The guide cage of a rover's drilling unit has two side frames of 20 mm square aluminium tube. Rails across it keep the side frames parallel, so that an inner frame can slide between them.

- Gap to bridge: 180 mm, between the flat inner faces of the side frames' tubes. The rail is welded to both and should lie flush with them.
- The inner frame and its load weigh 8 kg. At 3 g sideways, the front and rear of the cage take about 120 N each.
- Top and bottom rails are 278 mm apart between centre lines.
- The inner frame passes close behind the front rails, so nothing may stand out from the 20 mm depth.
- It works in dust and occasional wet.
- Three pieces a year.

The rail works in bending at its welds. Each upright takes 60 N; with the bend reversing halfway up, that makes 60 N × 139 mm = 8.3 Nm at a corner. A 20 × 20 × 1.5 mm tube has a section modulus of 637 mm³, so the stress is 13 MPa, low even for 6061-T6 softened by welding. The same section as its neighbours lies flush and leaves the inner frame its room.

It is sawn square to 180 mm. The welds close both ends against the side frames' walls, and the trapped air would expand and blow through the last of the weld. A 3 mm hole in the middle of one wall lets it out. That wall faces down, so water can drain.

The part in build123d (millimetres):

```python
"""Cage cross rail."""

from build123d import *

CLEAR = {2.9: 3.3, 3: 3.4, 4: 4.5, 4.2: 4.6, 5: 5.5, 6: 6.6, 8: 9}
TUBE, TUBE_WALL = 20, 1.5
INNER_X = 255
FRONT_Y = -45
POST_X = INNER_X - TUBE / 2
MID_POST_Y = 75
END_SCREW_Z = (282, 367)
CAGE_X, CAGE_FRONT, CAGE_REAR, CAGE_LOW, CAGE_HIGH = 100, -370, FRONT_Y + TUBE / 2, 180, 458  # centre lines of the tubes
FACE_GUIDE_Z = (275, 368)
SIDE_GUIDE_Z = (222, 419)
GUIDE_H = 50
GUIDE_SCREW = 16
REAR_GUIDE_Z = SIDE_GUIDE_Z
CAGE_SCREW_Z, VENT_D, ACCESS_D = 301.5, 3, 12
GUIDE_SLEEVE = 6
WIDE_SLEEVE = 8
SLEEVE_PLAY = 0.1
RIVET_HOLE = 6
RIVET_HEAD = 7
FRAME_X = 78
FRAME_FRONT = -335
FRAME_REAR = -70
FRAME_FOOT = 55
FRAME_TOP = 610
FRAME_Y = (FRAME_FRONT + FRAME_REAR) / 2
LIFT_DOWN = FRAME_FOOT + 25
LIFT_UP = 115
BUMPER_D = 16
BUMPER_Z = (FACE_GUIDE_Z[0] - GUIDE_H / 2 - LIFT_UP - BUMPER_D / 2, FACE_GUIDE_Z[1] + GUIDE_H / 2 + LIFT_DOWN + BUMPER_D / 2)
JACK_Y = -70
JACK_D = 10
JACK_NUT_SCREW = 14
CROSS_SCREW_X, FOOT_SCREW_X, SHELF_SCREW_Z = 56, 16, (276, 302)
STRIP_Y = -200
STRIP_SCREW = 62
RAIL_SCREW_Y = (STRIP_Y - STRIP_SCREW, STRIP_Y + STRIP_SCREW)
CASE_X = -13
CASE_SCREW = 28
MAST_FOOT = 255
MAST_TOP = 838
LOW_BAR_Z = 641
CLIP_Z = (664, 755)
HIGH_BAR_Z = 743
FORK_Z = 778
FITTING_H = 10
HEAD_PLUG_L = 30
X, Y, Z = Vector(1, 0, 0), Vector(0, 1, 0), Vector(0, 0, 1)


def facing(point, way):
    """A place on a face whose outward normal is way."""
    return Plane(point, z_dir=way).location


def guide_screws(heights):
    return [z + side * GUIDE_SCREW for z in heights for side in (-1, 1)]


def sleeve_holes(spots, face, sleeve):
    return [(at, face, sleeve + SLEEVE_PLAY, TUBE) for at in spots]


def rivet_holes(spots, face):
    return [(at, face, RIVET_HOLE, TUBE_WALL) for at in spots]


def inner_screw_holes(at, face, d):
    """The screw's head goes in by that face, and bears on the far wall only."""
    return [(at, face, ACCESS_D, TUBE_WALL), (at, -face, CLEAR[d], TUBE_WALL)]


HALF = TUBE / 2
FITTINGS_Z = sorted((LOW_BAR_Z, *CLIP_Z, HIGH_BAR_Z, FORK_Z))
HEAD_SCREW_Z = MAST_TOP - HEAD_PLUG_L / 2
CROSS_HOLES = rivet_holes((CROSS_SCREW_X, -CROSS_SCREW_X), Z)
TUBES = {  # direction, start, end, and holes as (where along it, face, diameter, depth)
    "Cage upright": (Z, CAGE_LOW + HALF, CAGE_HIGH - HALF, sleeve_holes(guide_screws(FACE_GUIDE_Z), X, GUIDE_SLEEVE) + sleeve_holes(guide_screws(SIDE_GUIDE_Z), Y, GUIDE_SLEEVE)),
    "Cage rear upright": (Z, CAGE_LOW + HALF, CAGE_HIGH - HALF, sleeve_holes(guide_screws(REAR_GUIDE_Z), X, GUIDE_SLEEVE) + inner_screw_holes(CAGE_SCREW_Z, -Y, 5)),
    "Cage low rail": (Y, CAGE_FRONT - HALF, CAGE_REAR + HALF, []),
    "Cage top rail": (Y, CAGE_FRONT - HALF, CAGE_REAR - HALF, [(JACK_Y, Z, JACK_D + 2, TUBE), *sleeve_holes((JACK_Y + JACK_NUT_SCREW, JACK_Y - JACK_NUT_SCREW), Z, WIDE_SLEEVE)]),
    "Cage cross rail": (X, HALF - CAGE_X, CAGE_X - HALF, [(0, -Z, VENT_D, TUBE_WALL)]),
    "Carrier beam": (X, -INNER_X, INNER_X, inner_screw_holes(POST_X, Z, 6) + inner_screw_holes(-POST_X, Z, 6)),
    "Carrier arm": (Y, CAGE_REAR + HALF, MID_POST_Y + HALF, inner_screw_holes(MID_POST_Y, Z, 6)),
    "Frame upright": (Z, FRAME_FOOT, FRAME_TOP, rivet_holes(BUMPER_Z, -Y)),
    "Frame rear upright": (Z, FRAME_FOOT, FRAME_TOP, rivet_holes(SHELF_SCREW_Z, -Y)),
    "Frame side rail": (Y, FRAME_FRONT + HALF, FRAME_REAR - HALF, [(FRAME_Y, -Z, VENT_D, TUBE_WALL)]),
    "Frame strip rail": (Y, FRAME_FRONT + HALF, FRAME_REAR - HALF, rivet_holes(RAIL_SCREW_Y, Z)),
    "Frame cross rail": (X, HALF - FRAME_X, FRAME_X - HALF, CROSS_HOLES),
    "Frame foot rail": (X, HALF - FRAME_X, FRAME_X - HALF, CROSS_HOLES + rivet_holes((FOOT_SCREW_X, -FOOT_SCREW_X), -Y)),
    "Frame head rail": (X, HALF - FRAME_X, FRAME_X - HALF, CROSS_HOLES + rivet_holes((CASE_X + CASE_SCREW, CASE_X - CASE_SCREW), -Y)),
    "Mast": (Z, MAST_FOOT, MAST_TOP, [*sleeve_holes(END_SCREW_Z, Y, WIDE_SLEEVE), *rivet_holes([z + FITTING_H / 2 for z in FITTINGS_Z], Y), (HEAD_SCREW_Z, Y, CLEAR[2.9], TUBE_WALL)])}
name = "Cage cross rail"

way, start, end, holes = TUBES[name]
with BuildPart() as tube:
    with BuildSketch(Plane((0, 0, 0), z_dir=way)):
        Rectangle(TUBE, TUBE)
        Rectangle(TUBE - 2 * TUBE_WALL, TUBE - 2 * TUBE_WALL, mode=Mode.SUBTRACT)
    extrude(amount=end - start)
    for at, face, d, depth in holes:
        with Locations(facing(way * (at - start) + face * HALF, face)):
            if d == RIVET_HOLE:
                CounterSinkHole(d / 2, RIVET_HEAD / 2, depth, 90)
            else:
                Hole(d / 2, depth)

result = tube.part
```
